A fixed electrical contact for 12 V and 5 A, needed eight to a switch and so 800,000 a year, is fastened for good in phenolic 1.6 mm thick and has a copper lead soldered to its rear end. The hole is 1.6 mm in diameter and the material gripped is 1.2 mm; six of the eight sit in a front recess 2.5 mm across and 0.4 mm deep, where sprung pips with 0.4 mm tips must slide on and off the face from the side, while two stand on the surface, with wells 2.8 mm across behind them, and take 50 N each from a thumb on the starter. Surroundings are greased, but damp.

At 800,000 a year a solid rivet is the natural form: cold-headed from 1.5 mm brass wire, silver plated, and riveted in place. Brass heads well, solders well and carries 5 A easily.

The head is 2.4 mm across and 0.5 mm thick. In the 0.4 mm recess it stands 0.1 mm proud, and that last 0.1 mm is a bevel from the 2 mm face to the full width. A sliding pip climbs the bevel instead of striking an edge.

On the surface, 50 N presses on the ring between the 2.4 mm head and the 1.6 mm hole: 50 / 2.5 mm² = 20 MPa, which phenolic bears.

Riveting forms a tail 2.3 mm across and 0.6 mm high, which fits the wells and gives the solder a flat to hold. The blank's shank is about 1.4 mm longer than the grip to supply that metal.

The model, in OpenSCAD:

```openscad
// Stud.

$fn = 96;

STUD_D = 2.4;
STUD_H = 0.5;
STUD_PROUD = 0.1;  // only the head's bevel stands above the board
STUD_FACE = 2;
SHANK_D = 1.5;
TAIL_D = 2.3;
TAIL_H = 0.6;
BOARD_T = 1.6;
STUD_SINK = STUD_H - STUD_PROUD;
STUD_GRIP = BOARD_T - STUD_SINK;

// Radius and height, from the contact face at z = 0 to the tail.
function stud_profile(riveted = true) =
    let (
        under = STUD_H + STUD_GRIP,
        tail = pow(TAIL_D / SHANK_D, 2) * TAIL_H,
        head = [
            [0, 0],
            [STUD_FACE / 2, 0],
            [STUD_D / 2, STUD_PROUD],
            [STUD_D / 2, STUD_H],
            [SHANK_D / 2, STUD_H]
        ]
    )
    riveted
        ? concat(head, [
            [SHANK_D / 2, under],
            [TAIL_D / 2, under],
            [TAIL_D / 2, under + TAIL_H],
            [0, under + TAIL_H]
        ])
        : concat(head, [
            [SHANK_D / 2, under + tail],
            [0, under + tail]
        ]);

riveted = true;

rotate_extrude()
    polygon(stud_profile(riveted));
```
